Four parallel cells form the minus end of a 48 V e-bike battery, and this conductor gathers 12.5 A from each into one 5.3 mm² lead, 50 A in all and without a break on a long climb. Measured from the lowest cell's centre, the cells' flat minus ends, which have no vents, lie at (0, 0), (-11.5, 19.9), (0, 39.8) and (11.5, 59.8) mm, 1 mm deep in 16 mm windows of a plastic holder; the lead is soldered on at (22, 78), and a thin sense wire midway between the two upper cells. Fences on the holder, 0.5 mm high, leave a track 17.6 mm wide with insulating paper over it, the holder ends 12.5 mm from the top cell's centre, the closed case sheds heat slowly, and 30,000 are needed a year.

Current collects along this plate from cell to cell until all 50 A pass through the tab at its upper end. That makes resistance the main concern, so I blank it from copper 0.46 mm thick and 17 mm wide. The section is 7.8 mm² and carries 6.4 A/mm² at the tab. Nickel of the same section would lose over five times as much heat inside a closed case.

The thickness also keeps the plate below the 0.5 mm fences, so the paper lies flat over it. The width leaves 0.3 mm of play on each side of the track.

The outline runs from cell to cell, with one bend at the second. At each cell a dimple 1 mm deep reaches through the holder's window and offers a flat 7 mm across for the weld. Copper draws heat away too fast for easy spot welding, so these welds are made by laser.

The lead's joint lies 21 mm from the top cell's centre, 8.5 mm beyond the holder's edge, which keeps the iron and the solder off both, but not the heat. With the joint at 220 °C and the holder's edge at 100 °C, about where its plastic softens, the tab carries 390 W/(m·K) × 7.8 mm² × 120 K / 8.5 mm, or 43 W, toward holder and cell. So an aluminium clamp of about 30 g, with jaws 4 mm wide, must grip the bare tab next to the holder while the lead is soldered, and stay on until the joint is cool.

There are no gas holes, because the minus ends don't vent.

CAD program (build123d, mm):

```python
"""Minus bus plate. A dimple reaches through the holder's window to each cell, where it is laser-welded. The face on the holder is at z = 0, z points away from the cells, and the lowest cell's centre is at x = 68, y = 25."""

from itertools import combinations
from math import dist, radians, sin, tan
from build123d import *

UP = (Align.CENTER, Align.CENTER, Align.MIN)
DRAFT = 1
PITCH = 23
CELL_X, CELL_Z, ROW_SHIFT = 68, 25, (0, -0.5, 0, 0.5, 0)
LIP = 1
NICKEL_T = 0.3
COPPER_T = 0.46
BUS_W = 17
DIMPLE_D = 7
GAS_HOLE = 2.5


def slope(degrees):
    return tan(radians(degrees))


def cone(d, height, draft=DRAFT, mode=Mode.ADD):
    """A drafted pin or hole, d across at its foot."""
    Cone(d / 2, d / 2 - height * slope(draft), height, align=UP, mode=mode)


def cell(row, k):
    return CELL_X + (k + ROW_SHIFT[row]) * PITCH, CELL_Z + row * PITCH * sin(radians(60))


GROUPS = [[cell(row, k) for row in range(4)] for k in range(10)]
GROUPS += [[cell(1, 10), cell(1, 11), cell(1, 12), cell(2, 10)], [cell(2, 11), cell(2, 12), cell(3, 10), cell(3, 11)], [cell(4, k) for k in range(8, 12)]]
LEAD_TABS = {0: (cell(3, 0), (90, 103)), 13: (cell(4, 8), (232, 108))}  # root and tip: the leads are soldered clear of cells and holders
BUS_T = [COPPER_T if n in (0, 10, 12, 13) else NICKEL_T for n in range(len(GROUPS) + 1)]


def neighbours(cells, count=2):
    return [some for some in combinations(cells, count) if all(dist(a, b) < PITCH + 1 for a, b in combinations(some, 2))]


def bus_cells(n):
    return [c for group in GROUPS[max(n - 1, 0):n + 1] for c in group]


def bus_outline(n, width=BUS_W):
    with BuildSketch() as outline:
        for a, b in neighbours(bus_cells(n)) + ([LEAD_TABS[n]] if n in LEAD_TABS else []):
            SlotCenterPoint((Vector(a) + b) / 2, b, width)
    return outline.sketch


def bus_blank(n):
    """Three holes over each plus cap let the cell's gas out."""
    with BuildSketch() as blank:
        add(bus_outline(n))
        if n:
            with Locations(GROUPS[n - 1]), PolarLocations(6.5, 3, 90):
                Circle(GAS_HOLE / 2, mode=Mode.SUBTRACT)
    return blank.sketch


n = 0

inward = Rot(0 if n % 2 else 180, 0, 0)
with BuildPart() as plate:
    extrude(bus_blank(n), BUS_T[n], dir=-Plane(inward).z_dir)
    for z, mode in ((0, Mode.ADD), (-BUS_T[n], Mode.SUBTRACT)):
        with Locations([Pos(c) * inward * Pos(0, 0, z) for c in bus_cells(n)]):
            cone(DIMPLE_D + 2 * LIP, LIP, 45, mode)

result = plate.part
```
